- A cardboard dragon's wing is a thin web that needs raised fingers, like a bat's, on its outer side. This part is the fingers' visible face.
- Web: 0.4 mm thick. Its free edge has four points, at (251, 186), (234, 160), (207, 139) and (181, 126), with hollows between them (x to the rear, z up, mm). Its leading edge runs (38, 141), (60, 141) R8, (83, 163), (38, 206), (80, 226) R130, (183, 226) R170 to the first point.
- A 3.2 mm core lies between web and part, and is cut to whatever outline the part takes.
- Root: it stands on a surface that passes through (38, 129) and (82, 121), and is glued to a body panel on its outer face.
- Load: the wing's own weight, under 15 g.
- It must stay within the web's outline. Two a year, for dry indoor use.

A 0.4 mm web alone would droop, so the fingers have to stiffen it as well as decorate it. This face is also 0.4 mm card. With the core between them, the two sheets' middles are 3.6 mm apart, and they work as a board wherever a finger runs.

It is one flat laser cut. Four fingers run out to the web's four points, so each point is backed by board. They end 3 to 4 mm wide and broaden toward the shoulder, where the bending is greatest. The three valleys between them end in sharp corners, at (125, 212), (113, 199) and (103, 191). The leading edge follows the web's.

The root is 44 mm long, from x = 38 to 82, and its lower edge follows the sloping surface. The body panel's glue holds it there. Because the piece is flat, the second wing takes the same cut with its other face outward.

CAD program (OpenSCAD, mm):

```openscad
// Wing rib liner, drawn lying flat: y here is the wing's height z, and z here is the card's thickness.

$fn = 360;

LINER = 0.4;
CARTON_H = 85;
CARTON_FOOT = [3, 49];
LEAN = 10;
WING_ROOT = [38, 82];
WING_EDGE = [[38, 141], [60, 141, 8], [83, 163], [38, 206], [80, 226, 130], [183, 226, 170], [251, 186], [250, 183]];
WING_FINGERS = [
    [185, 215, 160], [125, 212], [180, 194, 200], [234, 160], [232, 157], [168, 196, 160], [113, 199], [160, 175, 200], [207, 139], [205, 136], [145, 179, 160], [103, 191],
    [140, 166, 200], [181, 126], [179, 123], [130, 166, 160], [87, 185], [106, 162]
];

function point(corner) = [corner[0], corner[1]];
function unit(v) = v / norm(v);

// The points of an arc of radius r that rounds the corner p, between the directions a and b.
function arc(p, a, b, r) =
    let (
        turn = atan2(cross(a, b), a * b),
        side = sign(turn),
        heading = atan2(a[1], a[0]),
        centre = p - a * r * tan(abs(turn) / 2) + side * r * [-a[1], a[0]],
        steps = ceil(abs(turn) * $fn / 360)
    )
    [for (i = [0 : steps])
        let (t = heading + turn * i / steps)
        centre + side * r * [sin(t), -cos(t)]];

// Lines and arcs through the corners, in order: [x, y] is sharp, [x, y, radius] is rounded.
function course(corners) =
    let (n = len(corners))
    [for (k = [0 : n - 1])
        let (
            p = point(corners[k]),
            a = unit(p - point(corners[(k + n - 1) % n])),
            b = unit(point(corners[(k + 1) % n]) - p)
        )
        each len(corners[k]) < 3 ? [p] : arc(p, a, b, corners[k][2])];

// The height, at x, of the sloping surface that the root stands on.
function deck_height(x) = CARTON_FOOT[1] + CARTON_H / cos(LEAN) - (x - CARTON_FOOT[0]) * tan(LEAN);

module wing_outline(trailing, root_end) {
    polygon(course(concat(
        [[WING_ROOT[0], deck_height(WING_ROOT[0])]],
        WING_EDGE,
        trailing,
        [[root_end, deck_height(root_end)]]
    )));
}

linear_extrude(LINER)
    wing_outline(WING_FINGERS, WING_ROOT[1]);
```
